This post carries a gym seat and slides in a square plastic guide with a 40.7 mm bore. Heights run up the post's axis from the guide tube's lower bolt, with the seat at its lowest. The guide spans 145 to 335 mm, and a 10 mm spring pin enters from the left at 300. A gas strut, 18 mm across, stands inside the post; its upper eye is at 365, on a fore-and-aft M10 bolt with 16 mm spacers. The post's right wall is welded to a gusset from 344 up. Its top, at 393, is free; it lies 3 mm under the seat board and 20 degrees off square, falling to the rear. The seat must rise 100 mm in steps of 25. It carries 1,350 N, acting 50 mm to one side and up to 240 mm behind the post. 2,000 a year, indoors.

The strut needs a hollow post and the guide fixes its outside, so I use 40 x 40 x 2 mm tube. The load decides the steel.

The weakest section is at the strut's bolt, where 16.2 mm holes pierce the front and rear walls. With the load 240 mm behind, 324 N·m on 2.3 cm³ gives 141 MPa. The 50 mm side offset adds 20 MPa and the direct load 6 MPa, about 167 MPa in all. The gusset beside the holes shares this load, so the sum errs on the safe side. S355 leaves a factor of more than two for someone dropping on to the seat.

Five 10.5 mm holes in the left wall, from 300 down to 200 mm, give the steps. The pin bears on one 2 mm wall at 67 MPa. The post starts at 110 mm, so at its highest 125 mm is still inside the guide.

CAD program (FreeCAD, mm):

```python
"""Seat post."""

import math

import FreeCAD as App
import Part
from FreeCAD import Vector

SQUARE = (50, 50, 2)
SMALL = (40, 40, 2)
HALF, CORNER = SQUARE[0] / 2, 4
PIN_HOLE = 10.5
STEP = 25
SPACER = 16
SPACER_HOLE = SPACER + 0.2
SOLE = 8
BASE_Z, DECK = SOLE + HALF, SOLE + 2 * HALF
SOCKET_Y = 208
UPRIGHT_Y = 510
LEAN = 10
SOCKET_TILT = 10
SEAT_PIN = 300
STRUT_ENDS = (22, 365)
SEAT_TRAVEL = 100
SEAT_S = 295

# The top lies 3 mm under the seat board, which is square to the gym's main upright; that leans back 10 degrees
lean = math.radians(LEAN)
bevel = math.radians(SOCKET_TILT + LEAN)
start = (SOCKET_Y - UPRIGHT_Y) * math.sin(lean) + (BASE_Z - DECK) * math.cos(lean)
SEAT_POST = (SEAT_S - 3 - start) / math.cos(bevel)

BOTTOM = 110
w, h, wall = SMALL
length = SEAT_POST + w - BOTTOM


def rounded_bar(width, depth, radius):
    bar = Part.makeBox(width, depth, length, Vector(-width / 2, -depth / 2, BOTTOM))
    upright = [e for e in bar.Edges if e.BoundBox.ZLength > length / 2]
    return bar.makeFillet(radius, upright)


# Square tube, left long for the bevel
bore = rounded_bar(w - 2 * wall, h - 2 * wall, CORNER - wall)
post = rounded_bar(w, h, CORNER).cut(bore)

# Bevelled top, falling toward +y
rise = h * math.tan(bevel)
profile = Part.makePolygon([
    Vector(-w, -h, SEAT_POST + rise),
    Vector(-w, h, SEAT_POST - rise),
    Vector(-w, h, SEAT_POST + 2 * w),
    Vector(-w, -h, SEAT_POST + 2 * w),
    Vector(-w, -h, SEAT_POST + rise),
])
waste = Part.Face(profile).extrude(Vector(2 * w, 0, 0))

# Spacer hole through both y walls
spacer_hole = Part.makeCylinder(
    SPACER_HOLE / 2, 2 * h, Vector(0, -h, STRUT_ENDS[1]), Vector(0, 1, 0)
)

# Pin holes in the -x wall only
pin_holes = [
    Part.makeCylinder(
        PIN_HOLE / 2, 10, Vector(-w / 2 - 5, 0, SEAT_PIN - z), Vector(1, 0, 0)
    )
    for z in range(0, SEAT_TRAVEL + 1, STEP)
]

result = post.cut(waste).cut(spacer_hole).cut(pin_holes)
Part.show(result)
```
